Holds one quartz cuvette upright in a spectrophotometer's beam. Positions are x/y in mm from the middle of the cuvette's place, with x along the beam.
- Cuvette: 12.5 mm square, 45 mm high, 10 mm wide inside. It goes in and out from above with at most 3 N, and stands at least 8 mm proud of everything round it.
- The beam passes 15 mm above the foot, at most 5 mm wide and 7 mm high. Only light through the liquid may go on.
- Below is a flat-topped support, x -10 to 14, y -10 to 10, on which the cuvette stands. Two M3 screws come 5 mm up out of it at 10/±6.
- A leaf spring, 0.3 mm thick and 6 mm wide, lies on top with a 13 mm wide flange under two M2 screws at 11.3/±3.5, with heads 1.6 mm high. It bends down from x 9 with an inside radius of 1.2 mm, hangs 14.5 mm down, needs room out to x 8 below the bend, and presses the cuvette towards -x.
- The user sees the liquid from the front, -y.
- Washed with water and 70% ethanol.
- 2,000 a year, two in each instrument.

A cuvette must slide easily yet always stand in the same place. The pocket is 12.7 mm square, 0.2 mm over the cuvette, and the spring takes up the play against one wall. A standard 1/2 inch broach cuts it right through a block of aluminium 6061, sawn from bar, milled and anodised black.

The hole drilled for the broach is 14.5 mm, wider than the pocket. It leaves full-length guides only near the corners, so the pocket's walls never rub the middle 7 mm of a cuvette face. A bevel, 1.5 mm all round, leads the cuvette in.

The block is 35 mm high. The cuvette stands 10 mm above it, and 10 - 0.3 - 1.6 = 8.1 mm above the spring's screw heads.

The beam's slots are 6 mm wide: more than the beam, and less than the cuvette's 10 mm inside, so no light passes through its side walls. A front slot, 8 x 25 mm, shows the liquid.

The spring's groove is 10.5 mm wide, because its 2.2 mm corner radii leave just 6.1 mm flat for the 6 mm leaf.

The groove's top edge has a bevel of 0.8 mm x 45°, which takes it back to x 9.1 at the top, just behind the start of the spring's bend at x 9. A square edge at x 8.3 would foul the spring: the bend already dips 0.2 mm below the block's top there, so the leaf couldn't lie flat and would press the cuvette with the wrong force.

CAD program (build123d, mm):

```python
"""Cuvette holder. About the middle of the pocket's mouth. The cuvette slides in the four unbroken corners; the broach's pilot hole clears its windows."""

from math import radians, tan
from build123d import *

UP = (Align.CENTER, Align.CENTER, Align.MIN)
DOWN = (Align.CENTER, Align.CENTER, Align.MAX)
CUT = Mode.SUBTRACT
DRAFT = 1.5
PITCH = {2: 0.4, 3: 0.5, 4: 0.7, 5: 0.8}
BLIND = {2: (6, 8), 3: (8, 10)}  # tapped and drilled depths
BEAM_Z = 99
CUVETTE_Z = BEAM_Z - 15
POCKET, PILOT_D, LEAD_IN, LEAD_ANGLE, LEAD_R = 12.7, 14.5, 1.5, 30, 0.6  # standard cuvette holder
HOLDER_LEFT, HOLDER_RIGHT, HOLDER_W, HOLDER_H = -10, 14, 20, 35
HOLDER_TOP = CUVETTE_Z + HOLDER_H
HOLDER_SCREWS = [(10, -6), (10, 6)]
SIGHT_W, SIGHT_L, SIGHT_Z, APERTURE_W, APERTURE_L = 8, 25, -18.5, 6, 14
LEAF_SCREWS = [(11.3, -3.5), (11.3, 3.5)]
GROOVE_X, GROOVE_W, GROOVE_R, GROOVE_DEPTH = 8.3, 10.5, 2.2, 16  # room for the leaf
GROOVE_BEVEL = 0.8  # at 45 degrees, clears the leaf's bend


def block(x0, x1, y0, y1, z0, z1, mode=Mode.ADD):
    with Locations(((x0 + x1) / 2, (y0 + y1) / 2, z0)):
        Box(x1 - x0, y1 - y0, z1 - z0, align=UP, mode=mode)


def rod(d, z0, z1, at=((0, 0),), mode=Mode.ADD):
    with Locations(*at), Locations((0, 0, z0)):
        Cylinder(d / 2, z1 - z0, align=UP, mode=mode)


def bore(d, z0, z1, at=((0, 0),)):
    rod(d, z0, z1, at, CUT)


def blind_thread(d, at):
    """Down from each place."""
    for size, depth in zip((d, d - PITCH[d]), BLIND[d]):
        bore(size, -depth, 0, at)


def drafted(place, width, length, r, height, taper=DRAFT):
    with BuildPart() as pad:
        with BuildSketch(place):
            RectangleRounded(width, length, r) if r else Rectangle(width, length)
        extrude(amount=height, taper=taper)
    return pad.part


with BuildPart() as holder:
    block(HOLDER_LEFT, HOLDER_RIGHT, -HOLDER_W / 2, HOLDER_W / 2, -HOLDER_H, 0)
    Hole(PILOT_D / 2)
    Box(POCKET, POCKET, HOLDER_H, align=DOWN, mode=CUT)
    add(drafted(Pos(), POCKET + 2 * LEAD_IN, POCKET + 2 * LEAD_IN, LEAD_R + LEAD_IN, -(LEAD_IN + LEAD_R / 2) / tan(radians(LEAD_ANGLE)), LEAD_ANGLE), mode=CUT)
    add(drafted(Pos(X=GROOVE_X / 2), GROOVE_X, GROOVE_W, GROOVE_R, -GROOVE_DEPTH, 0), mode=CUT)
    add(drafted(Pos(X=GROOVE_X / 2), GROOVE_X + 2 * GROOVE_BEVEL, GROOVE_W + 2 * GROOVE_BEVEL, GROOVE_R + GROOVE_BEVEL, -2 * GROOVE_BEVEL, 45), mode=CUT)
    for plane, z, length, width in ((Plane.XZ, SIGHT_Z, SIGHT_L, SIGHT_W), (Plane.YZ, BEAM_Z - HOLDER_TOP, APERTURE_L, APERTURE_W)):
        with BuildSketch(plane):
            with Locations((0, z)):
                SlotOverall(length, width, rotation=90)
        extrude(amount=HOLDER_W, both=plane == Plane.YZ, mode=CUT)
    blind_thread(2, LEAF_SCREWS)
    blind_thread(3, [Pos(*p, -HOLDER_H) * Rot(180, 0, 0) for p in HOLDER_SCREWS])

result = holder.part
```
